Rear ports of a duplex fibre adapter ship closed, and the installer pulls the covers by hand after the adapter has gone through its panel. Two per adapter, 1,000,000 a year. Sizes in mm from the centre of the port's mouth.

- Port: 4.70 square at the mouth (4.60 to 4.75 allowed), narrowing 0.15 degrees a wall, 13.5 deep.
- Inside it a sleeve tube, 2.92 across, stands on the axis; its tip is 10.56 from the mouth and must be covered.
- The next port is 6.25 to one side and has the same cover.
- To pass the panel, everything outside stays within 3.3 toward the outer side, 3.3 below and 5.9 above the axis.
- It must hold by itself in transit and leave no debris.

Friction alone has to hold it across the port's tolerance, so the cap is soft: TPE, moulded in a plain two-plate tool.

A square shank, 4.6 across, slides in freely. Near the shoulder four rounded ribs, two on each side, bring it to 5.0, so a 4.70 port squeezes each by 0.15. Even a 4.75 port leaves 0.125. The ribs taper with the port's walls and grip over most of their 4 mm length.

The shank is 12.0 long and ends in a 3.1 cup, which passes 1.4 over the tube's tip with about 0.08 to spare a side.

For the fingers there is a head 5.3 wide, 8.1 high and 4.0 long. It is offset upward to use the free height, and leaves 0.95 to its neighbour. I core the piece from both ends, with a 0.9 web between the hollows, to avoid a thick lump that would sink.

CAD program (FreeCAD, mm):

```python
"""Dust cap. About the port's axis, with its shoulder on y = 0."""

from math import cos, pi, radians, sin, tan

import FreeCAD as App
import Part
from FreeCAD import Vector

DRAFT = 0.5
PORT = 4.7
AXIS_Z = 3.32
PORT_TAPER = 0.15
TUBE_CHAMFER = 0.2
HEAD_W, HEAD_TOP = 5.3, 8.8
HEAD_BOTTOM, HEAD_L, HEAD_R, CAP_WALL = 0.7, 4.0, 1.2, 0.9
SHANK, SHANK_L, SHANK_R, CUP_D, CUP_DEPTH = 4.6, 12.0, 0.6, 3.1, 5.5
RIB_D, RIB_L, RIB_CRUSH = 1.4, 4.0, 0.15

head_h, head_z = HEAD_TOP - HEAD_BOTTOM, (HEAD_TOP + HEAD_BOTTOM) / 2 - AXIS_Z


def rounded_rect(width, height, radius, y, z):
    dx, dz = width / 2 - radius, height / 2 - radius
    arcs = []
    for i, (cx, cz) in enumerate([(dx, dz), (-dx, dz), (-dx, -dz), (dx, -dz)]):
        angles = [i * pi / 2, i * pi / 2 + pi / 4, i * pi / 2 + pi / 2]
        points = [Vector(cx + radius * cos(a), y, z + cz + radius * sin(a)) for a in angles]
        arcs.append(Part.Arc(*points))
    edges = []
    for i, arc in enumerate(arcs):
        edges.append(Part.LineSegment(arcs[i - 1].EndPoint, arc.StartPoint).toShape())
        edges.append(arc.toShape())
    return Part.Wire(edges)


def drafted_block(width, height, radius, y_start, y_end, z):
    """Rounded block along y, which narrows from y_start to y_end."""
    inset = abs(y_end - y_start) * tan(radians(DRAFT))
    start = rounded_rect(width, height, radius, y_start, z)
    end = rounded_rect(width - 2 * inset, height - 2 * inset, radius - inset, y_end, z)
    return Part.makeLoft([start, end], True, True)


def drafted_pin(radius, length, y, direction):
    return Part.makeCone(
        radius, radius - length * tan(radians(DRAFT)), length, Vector(0, y, 0), direction
    )


# four ribs, which the port squeezes, on a shank
rib = Part.makeCone(
    RIB_D / 2,
    RIB_D / 2 - RIB_L * tan(radians(PORT_TAPER)),
    RIB_L,
    Vector(0, 0, 0),
    Vector(0, -1, 0),
)
rib_tip = min(rib.Edges, key=lambda e: e.BoundBox.YMax)
rib = rib.makeChamfer(2 * RIB_CRUSH, [rib_tip])
rib_x, rib_z = (PORT + 2 * RIB_CRUSH - RIB_D) / 2, SHANK / 4
ribs = [rib.translated(Vector(x, 0, z)) for x in (-rib_x, rib_x) for z in (-rib_z, rib_z)]

shank = drafted_block(SHANK, SHANK, SHANK_R, 0, -SHANK_L, 0)
shank = shank.makeChamfer(
    TUBE_CHAMFER, [e for e in shank.Edges if e.BoundBox.YMax < -SHANK_L + 0.01]
)
shank = shank.multiFuse(ribs)

# head, cored from behind
head = drafted_block(HEAD_W, head_h, HEAD_R, 0, HEAD_L, head_z)
head_core = drafted_block(
    HEAD_W - 2 * CAP_WALL, head_h - 2 * CAP_WALL, HEAD_R - CAP_WALL, HEAD_L, CAP_WALL, head_z
)
shank_core = drafted_pin(SHANK / 2 - CAP_WALL, SHANK_L - CUP_DEPTH, CAP_WALL, Vector(0, -1, 0))

# cup over the sleeve tube
cup = drafted_pin(CUP_D / 2, CUP_DEPTH, -SHANK_L, Vector(0, 1, 0))

result = shank.fuse(head).cut(head_core).cut(shank_core).cut(cup).removeSplitter()
Part.show(result)
```
